The blade slips under a component reel, lifts it off its shelf and carries it. Datum: the reel's centre, x forward, y left.

The shelf has a slot 50 mm wide that ends at x = 38. A tongue 22 mm wide stands in it and begins at x = -11. The hand-over table has a channel 60 mm wide and 8 mm deep round a 14 mm wide island; there the blade's top sinks 1 mm below the table. The next reel lies 14.8 mm under the one being picked.

The blade is screwed on a slide that reaches from x = -245 to -172, with M3 threads at (-240, -21), (-223, -21), (-195, -21), (-178, -21) and (-178, 16). A 6 mm clamp screw passes at (-208, 0), and 6 mm rods 27 mm before and behind it. From x = -242 to -190 a motor shield stands at y = 10.4.

The reel weighs 3 kg, and a jaw presses with 25 N at x = -73. The centre may sink 1 mm by the blade's own bending. Bare reels must not charge up. 150 a year.

Stiffness in little height is the whole task, so it is stainless 304, 5 mm thick, cut by laser and left bare to carry charge away. The free length from slide to reel centre is 172 mm. With 52 mm of width, the reel bends it 0.48 mm and the grip 0.16 mm, 0.64 mm in all. At 4 mm it would be 1.25 mm, and 5 mm of aluminium would give about 1.8 mm. On the table 5 mm also leave 2 mm over the channel's floor.

The front is a fork. Its prongs lie from 13 to 22 mm off the centre line, 2 mm clear of the tongue and 3 mm of the slot's side. They end at x = 35, and the root at -15 stays 4 mm off the tongue.

At the rear the left edge steps in to 9.4 mm to pass the shield. The screws are countersunk, so nothing stands up. The clamp screw has a 10 mm hole and the rods 6.4 mm, as the slide locates them.

CAD program (CadQuery, mm):

```python
"""Blade. The reel's centre is at x = 45 here, so x is 45 more than in the brief; z = 0 is the underside, and the reel lies on z = 5."""

import cadquery as cq


def mirrored(points):
    return [(p[0], -p[1], *p[2:]) for p in points]


def both(half):
    """A run on the +y side, led in by its mirror image."""
    return mirrored(half)[::-1] + list(half)


TONGUE = 11
REEL_X = 45
BLADE_T = 5
SLIDE_X = (-200, -127)
SCREW_X = -163
GUIDE_PITCH = 54
GUIDE_D = 6
GUIDES = [(SCREW_X + s * GUIDE_PITCH / 2, 0) for s in (-1, 1)]
JAW_HALF = 26
JAW_TIP = REEL_X + 35
JAW_FORK = (REEL_X - TONGUE - 4, TONGUE + 2)
BLADE_SCREWS = [(-195, -21), (-178, -21), (-150, -21), (-133, -21), (-133, 16)]
SCREW_PASSAGE = 10
SHIELD_Y = 10.4
CLEAR = {2: 2.4, 3: 3.4, 4: 4.5, 5: 5.5, 6: 6.6, 8: 9}


def raised(points, height):
    """A polygon; a third number rounds that corner."""
    body = cq.Workplane("XY").polyline([p[:2] for p in points]).close().extrude(height)
    for x, y, *radius in points:
        if radius:
            corner = cq.selectors.NearestToPointSelector((x, y, height / 2))
            body = body.edges("|Z").edges(corner).fillet(radius[0])
    return body


def countersunk(body, m, points):
    """Holes for ISO 10642 screws that go down from the plane."""
    return body.pushPoints(points).cskHole(CLEAR[m], 2 * 1.12 * m, 90)


SCREW_AT = (SCREW_X, 0)


def jaw_outline():
    (root, fork), back = JAW_FORK, SLIDE_X[0]
    tip = [(root, fork, 12), (JAW_TIP, fork, 3), (JAW_TIP, JAW_HALF - 4, 4), (REEL_X - 30, JAW_HALF - 4, 30), (REEL_X - 45, JAW_HALF, 20)]
    return [*both(tip), (-141, JAW_HALF, 5), (-141, SHIELD_Y - 1, 2), (back, SHIELD_Y - 1, 3), (back, -JAW_HALF, 4)]


part = (
    raised(jaw_outline(), BLADE_T)
    .faces(">Z").workplane(origin=(0, 0, BLADE_T))
    .pushPoints([SCREW_AT]).hole(SCREW_PASSAGE)
    .pushPoints(GUIDES).hole(GUIDE_D + 0.4)
)

result = countersunk(part, 3, BLADE_SCREWS)
```
